A drone's arm folds down on this pin, by hand, several times a day. Measure from the pin's middle, along its axis.

- The clevis's two cheeks lie from 14.7 to 20.7 mm on each side, reamed to 8 mm.
- The arm's two lugs lie from 7.5 to 13.5 mm on each side, and turn on polymer bushes of 8 mm bore.
- In flight the lugs load the pin with up to 4.1 kN in all, and the cheeks hold it.
- Hub covers leave 25 mm of room from the middle on both sides.
- It must stay in place under vibration, yet come out for new bushes.
- It works in disinfectant mist.
- 300 are needed a year.

Bending sets the material. Each side carries 2.05 kN, and lug and cheek are 7.2 mm apart between centres, so the moment is 14.8 N·m. With a 5 mm bore, an 8 mm pin has a section modulus of 42.6 mm³ and sees about 350 MPa. Stainless steel 420, hardened to 46 HRC, bears that easily, resists the mist fairly well and gives the bushes a hard face.

The pin is turned, drilled, hardened and ground. The bore takes out 39% of the section but only 15% of its bending strength. It stops 17.3 mm past the middle, so the groove for the retaining clip is cut in solid metal.

A 12 mm head holds one end and the clip the other, with 0.2 mm of play. A relief under the head gives the grinding wheel room to run out.

CAD program (FreeCAD, mm):

```python
"""Fold pin."""

import FreeCAD as App
import Part
from FreeCAD import Vector

PIN_D = 8
CHEEK_OUT = 20.7
PIN_BORE = (5, 40)
CLIP_GROOVE = 0.75
CLIP_BORE = 6


def half_section(points):
    """The (r, z) outline of a turned piece, to revolve about z."""
    outline = [Vector(r, 0, z) for r, z in points]
    return Part.Face(Part.makePolygon(outline + outline[:1]))


PIN_R, PIN_HEAD_R, PIN_HEAD_H, PIN_PLAY = PIN_D / 2 - 0.02, 6, 2, 0.2
PIN_CLIP = CHEEK_OUT + PIN_PLAY
PIN_END = PIN_CLIP + 2.4
PIN_GROOVES = [(PIN_D / 2 - 0.3, -CHEEK_OUT, 1.5), (CLIP_BORE / 2, PIN_CLIP, CLIP_GROOVE)]  # relief, clip

pin = half_section([(0, -CHEEK_OUT - PIN_HEAD_H), (PIN_HEAD_R, -CHEEK_OUT - PIN_HEAD_H), (PIN_HEAD_R, -CHEEK_OUT),
                    (PIN_R, -CHEEK_OUT), (PIN_R, PIN_END - 0.4), (PIN_R - 0.4, PIN_END), (0, PIN_END)]
                   ).revolve(Vector(0, 0, 0), Vector(0, 0, 1), 360)
for r, z, w in PIN_GROOVES:
    groove = half_section([(r, z), (PIN_D, z), (PIN_D, z + w), (r, z + w)])
    pin = pin.cut(groove.revolve(Vector(0, 0, 0), Vector(0, 0, 1), 360))
bore_d, bore_depth = PIN_BORE
pin = pin.cut(Part.makeCylinder(bore_d / 2, bore_depth, Vector(0, 0, -CHEEK_OUT - PIN_HEAD_H)))

result = pin.removeSplitter()
Part.show(result)
```
